- Opens and shuts a 60 mm way by a quarter turn, shutting clockwise seen from above.
- Datum: its own centre; x along the pipe with the preferred inlet at −x, z up the stem.
- Chamber: 98 across, with a flat roof at z = 45.5.
- Seats at both ends: 60 bore, sealing bands up to 66.3 across.
- Stem: steel tang 11.9 thick, from z = 36 up to a collar at z = 45; it lies across the pipe when open and transmits 100 N·m, bearing about 12.5 mm either side of the axis.
- Shut, the ball must be free to shift 0.15 along the pipe, and the chamber must not trap liquid.
- 16 bar, abrasive slurry, −20 to 150 °C; 1,000 a year.

The stem presses each flank of the drive slot with 100 N·m / 25 mm = 4 kN. That puts the slot's root in tension, so I choose zirconia, the tougher ceramic. Bore, slot and vent are cut green; after firing the ball is ground, and its sphere lapped.

At 95 mm, port and seat band take 40.7° + 44.3°, leaving 5° of cover when shut. At 90 mm they would need 91°, so the port would cut into the band.

The slot is 12 mm wide and crosses the bore, so when shut it points along the pipe and the ball can float. Its floor at z = 34.5 passes 1.3 mm outside the seat band and leaves 4.5 mm over the bore; its corners have R1.5. The top is cut flat at z = 44.5 to clear the roof.

A 4 mm vent runs from the −y side into the bore. Shut, it faces the inlet and relieves the chamber.

The part in FreeCAD (millimetres):

```python
"""Ball. The slot crosses the bore, so the shut ball can float along the pipe. The vent keeps the chamber from trapping pressure."""

import math

import FreeCAD as App
import Part
from FreeCAD import Vector

BORE = 60
EDGE = 0.5
ROOF_Z = 45.5
BALL_D, BALL_L, BALL_TOP, VENT_D = 95, 72, ROOF_Z - 1, 4
SLOT_W, SLOT_Z, SLOT_R = 12, 34.5, 1.5

# Half section above the X axis, with the bore's chamfers
end_x = BALL_L / 2
end_r = math.sqrt((BALL_D / 2) ** 2 - end_x ** 2)
inside = Part.makePolygon([
    Vector(-end_x, end_r, 0),
    Vector(-end_x, BORE / 2 + EDGE, 0),
    Vector(-end_x + EDGE, BORE / 2, 0),
    Vector(end_x - EDGE, BORE / 2, 0),
    Vector(end_x, BORE / 2 + EDGE, 0),
    Vector(end_x, end_r, 0),
])
outside = Part.Arc(Vector(end_x, end_r, 0), Vector(0, BALL_D / 2, 0), Vector(-end_x, end_r, 0)).toShape()
profile = Part.Face(Part.Wire(inside.Edges + [outside]))
ball = profile.revolve(Vector(0, 0, 0), Vector(1, 0, 0), 360)

# Flat top
ball = ball.cut(Part.makeBox(2 * BALL_D, 2 * BALL_D, BALL_D, Vector(-BALL_D, -BALL_D, BALL_TOP)))

# Slot along Y, with rounded bottom corners and chamfered top edges
flank = [(SLOT_W / 2, SLOT_Z), (SLOT_W / 2, BALL_TOP - EDGE), (SLOT_W / 2 + 2 * EDGE, BALL_TOP + EDGE)]
corners = flank + [(-x, z) for x, z in flank[::-1]]
points = [Vector(x, -BALL_D, z) for x, z in corners]
slot = Part.Face(Part.makePolygon(points + points[:1])).extrude(Vector(0, 2 * BALL_D, 0))
bottom_edges = [e for e in slot.Edges if abs(e.CenterOfMass.z - SLOT_Z) < 1e-6 and e.Length > BALL_D]
slot = slot.makeFillet(SLOT_R, bottom_edges)
ball = ball.cut(slot)

# Shut, the vent looks toward the preferred inlet, at -x; back pressure presses the seat at +x on, and is held too
vent_start = Vector(0, -BALL_D / 2, 0)
ball = ball.cut(Part.makeCylinder(VENT_D / 2, BALL_D / 2, vent_start, Vector(0, 1, 0)))
ball = ball.cut(Part.makeCone(VENT_D / 2 + EDGE, VENT_D / 2, EDGE, vent_start, Vector(0, 1, 0)))

result = ball
Part.show(result)
```
